On top of a rescue drone's cover an air outlet needs a roof against rain and spray. Datum: midway between the two screw seats on the cover.

- The seats lie 13 mm to each side, with holes for 2.9 mm tapping screws that come up from inside and stand about 7 mm above the seats.
- The outlet is a slot 20 mm across the craft and 6 mm along it, 17 mm aft of the datum. A membrane covers it.
- The cover's crown falls toward the tail. Its edge is 6 mm above the datum at 64 ahead, 3 below at 4 ahead, and 12 below at 22 aft. It is 76 mm wide at the first place and 48 at the last.
- Air has to move freely between outlet and outside.
- It gets knocked when the cover is put down.
- Required: 60 a year.

Rain comes from above and spray from behind the craft as it settles, so the roof closes over the outlet at the tail and opens forward. The mouth lies more than 50 mm ahead of the slot.

Water also runs along the cover: the crown falls some 13 mm from the mouth to the slot, and under a plain hood the water on it would reach the membrane and choke it. So the web under the roof has a bar across its rear end, 2 mm thick, 4 mm high and reaching 14 mm to each side of the centreline, which is 4 mm past the slot's ends. The water runs round it and leaves under the hood's edge at the tail, and more than 10 mm stay open above it for the air. The bar is bedded on the crown in silicone, which closes the gap there; the bead is kept thin, because the slot begins 2 mm behind it.

The piece is a hood up to 70 mm wide with walls of about 2 mm, thicker than a plain cover would need, because it is what hits the bench first. PA12 printing suits it: the underside follows the crown's double curve with a 0.3 mm gap, and no tool has to be paid for.

The mouth's edge is raked, and the roof runs out to a point over its middle. A 3 mm web under the roof's centreline stiffens that free edge and ends short of the slot, so air passes on both sides of it. Two 8 mm bosses reach down to the seats, with 2.3 mm holes 10 mm deep for the screws, which leaves the outside free of heads.

The model, in build123d:

```python
"""Scoop. The nose points to -y and z is up; the brief's datum lies at (0, 134, 343)."""

import math
from functools import cache
from itertools import accumulate
from build123d import *

SEAM = 0.3
SHELL_BLENDS = (2.5, 2.5, 0, 0, 0)  # at each crease; the brim and the crown's foot and edge are crisp
SHELL = [  # floor edge, waist, brim, foot and edge of the crown, each from nose to tail
    [(7, -273, 256), (20, -264, 256), (37, -236, 255), (52, -195, 255), (57, -120, 255), (58, -20, 255), (57, 70, 255), (52, 135, 255), (36, 170, 255), (10, 180, 255)],
    [(8, -283, 281), (23, -275, 283), (40, -253, 288), (58, -206, 296), (67, -120, 300), (68, -20, 302), (66, 70, 298), (59, 140, 286), (40, 176, 275), (12, 186, 272)],
    [(8, -281, 288), (22, -273, 291), (38, -252, 299), (55, -205, 314), (65, -120, 325), (66, -20, 328), (64, 70, 323), (57, 140, 308), (39, 175, 293), (11, 183, 288)],
    [(6, -263, 298), (16, -257, 300), (28, -239, 306), (42, -201, 318), (51, -120, 330), (53, -20, 334), (52, 70, 331), (47, 137, 320), (33, 168, 306), (9, 175, 301)],
    [(4, -252, 319), (12, -247, 320), (23, -231, 323), (35, -197, 331), (40, -120, 346), (39, -20, 351), (38, 70, 349), (35, 130, 340), (24, 156, 331), (7, 163, 328)],
]
SCOOP = [(50, 13, 33, 367), (126, 21, 36, 363), (148, 20, 35, 353), (164, 16, 30, 338), (174, 10, 20, 318)]  # y, half width at the top and at the shoulder, top
SCOOP_SIDE, SCOOP_HEM, SCOOP_SCREW = 21, 310, (13, 134, 343)
SCOOP_LIP, SCOOP_PROW = [(85, 340), (99, 370)], [(2.5, 79), (42, 123)]  # the mouth's raked edge from the side, and the roof's point from above
SPLITTER = [(55, 345), (85, 370), (146, 370), (146, 330)]
DAM = [(144, 332), (144, 340), (146, 339), (146, 332)]  # a bar across the splitter's rear end, 4 mm high over the crown
DOWN = (Align.CENTER, Align.CENTER, Align.MAX)
SIDES = (1, -1)


def facing(origin, way, x_dir=None):
    """A place whose z points that way."""
    return Location(Plane(origin, x_dir, way) if x_dir else Plane(origin, z_dir=way))


def both_sides(points):
    return [(side * p[0], *p[1:]) for side in SIDES for p in points]


def closed(half):
    """An outline from its right half."""
    return [*half, *[(-x, y) for x, y in reversed(half)]]


def bore(d, depth):
    Cylinder(d / 2, depth, align=DOWN, mode=Mode.SUBTRACT)


def outline(points, radius=0, plane=Plane.XY, grow=0):
    """A polygon with rounded corners."""
    with BuildSketch() as sketch:
        Polygon(*points, align=None)
        if radius:
            fillet(sketch.vertices(), radius)
        if grow:
            offset(amount=grow)
    face = sketch.face()
    return plane * (face if face.normal_at().Z > 0 else -face)


def across(points, half=100):
    """A side view (y, z), drawn right across the product."""
    return Solid.extrude(outline(points, plane=Plane.YZ.offset(-half)), (2 * half, 0, 0))


def upright(face, low, high):
    return Solid.extrude(Pos(0, 0, low) * face, (0, 0, high - low))


def fair(points, steps):
    """A line from bow to stern that leaves and meets the centre almost square."""
    ends = [Vector(1, 0.3, 0) * (points[1] - points[0]).length / (steps[1] - steps[0]), Vector(-1, 0.3, 0) * (points[-1] - points[-2]).length / (steps[-1] - steps[-2])]
    return Edge.make_spline(points, ends, parameters=steps, scale=False)


def inset(lines, steps, wall):
    """The crease lines of the same body, one wall further in."""
    moved = []
    for j, line in enumerate(lines):
        edge, row = fair(line, steps), []
        for i, p in enumerate(line):
            along, run = edge.tangent_at(p), line[min(i + 1, len(line) - 1)] - line[max(i - 1, 0)]
            lid = Vector(0, -run.Z, run.Y).normalized()
            below = along.cross(p - lines[j - 1][i]).normalized() if j else -lid
            above = along.cross(lines[j + 1][i] - p).normalized() if j + 1 < len(lines) else lid
            row.append(p - (below + above) * wall / (1 + below.dot(above)))
        moved.append(row)
    return moved


def skin(creases, widths, wall=0):
    """A symmetric body planked between crease lines, each blended over its width; with wall, the room inside it."""
    lines = [[Vector(p) for p in line] for line in creases]
    steps = [0, *accumulate(math.dist(a, b) for a, b in zip(creases[2], creases[2][1:]))]
    if wall:
        lines, widths = inset(lines, steps, wall), [width and max(width - wall / 3, 1) for width in widths]

    def loop(points):
        side, (bow, stern) = fair(points, steps), [Edge.make_line(p, (-p.X, p.Y, p.Z)) for p in (points[0], points[-1])]
        return [side, stern, side.mirror(Plane.YZ), bow]

    def set_back(line, toward, blend):
        return [p + (q - p) * min(blend / (q - p).length, 0.4) for p, q in zip(line, toward)]

    def middle(line):
        spine = [Vector(0, p.Y, p.Z) for p in line]
        return [spine[1], (spine[1] + spine[2]) / 2, *spine[2:-2], (spine[-2] + spine[-3]) / 2, spine[-2]]

    rows, blends = [middle(lines[0]), *lines, middle(lines[-1])], []
    for below, line, above, width in zip(rows, rows[1:], rows[2:], widths):
        start, end = set_back(line, below, width), set_back(line, above, width)
        blends.append([loop(start), loop([(a + 2 * p + b) / 4 for a, p, b in zip(start, line, end)]), loop(end)] if width else [loop(line)])
    faces = [Face.make_surface_from_curves(rim[0], rim[2]) for rim in (blends[0][0], blends[-1][-1])]
    faces += [face for loops in blends if loops[1:] for face in Shell.make_loft([Wire(edges) for edges in loops]).faces()]
    faces += [Face.make_surface_from_curves(a, b) for low, high in zip(blends, blends[1:]) for a, b in zip(low[-1], high[0])]
    return Solid(Shell(faces))


@cache
def shell(wall=0):
    return skin(SHELL, SHELL_BLENDS, wall)


def shifted(line, y=0, z=0):
    return [(a + y, b + z) for a, b in line]


def scoop_body(wall=0):
    sections = []
    for k, (y, top, shoulder, z) in enumerate(SCOOP):
        y -= wall if k in (0, len(SCOOP) - 1) else 0
        half = [(top - wall, z - 2 * SCOOP_SIDE - wall), (shoulder - wall, z - SCOOP_SIDE - wall * (0.3 + k / 4)), (top - wall * 0.6, z - wall * (1 + k / 4))]
        sections.append(outline(closed(half), 4 - wall, Plane.XZ.offset(-y)).outer_wire())
    return Solid.make_loft(sections)


with BuildPart() as scoop:
    add(scoop_body())
    add(scoop_body(2), mode=Mode.SUBTRACT)
    beside_prow = upright(outline(closed([*SCOOP_PROW, (SCOOP_PROW[1][0], 0)])), SCOOP_HEM, 380)
    add(across([*SCOOP_LIP, *shifted(SCOOP_LIP[::-1], -60)]) & beside_prow, mode=Mode.SUBTRACT)
    add(across(SPLITTER, 1.5) & scoop_body(1))
    add(across(DAM, 14))  # bedded in silicone, it turns the crown's water past the slot's ends
    add([(Pos(*p) * Solid.make_cylinder(4, 25)) & scoop_body(1) for p in both_sides([SCOOP_SCREW])])
    split(bisect_by=Plane.XY.offset(SCOOP_HEM))
    add(shell(-SEAM), mode=Mode.SUBTRACT)
    with Locations(*[facing(p, (0, 0, -1)) for p in both_sides([SCOOP_SCREW])]):
        bore(2.3, 10)

result = scoop.part
```
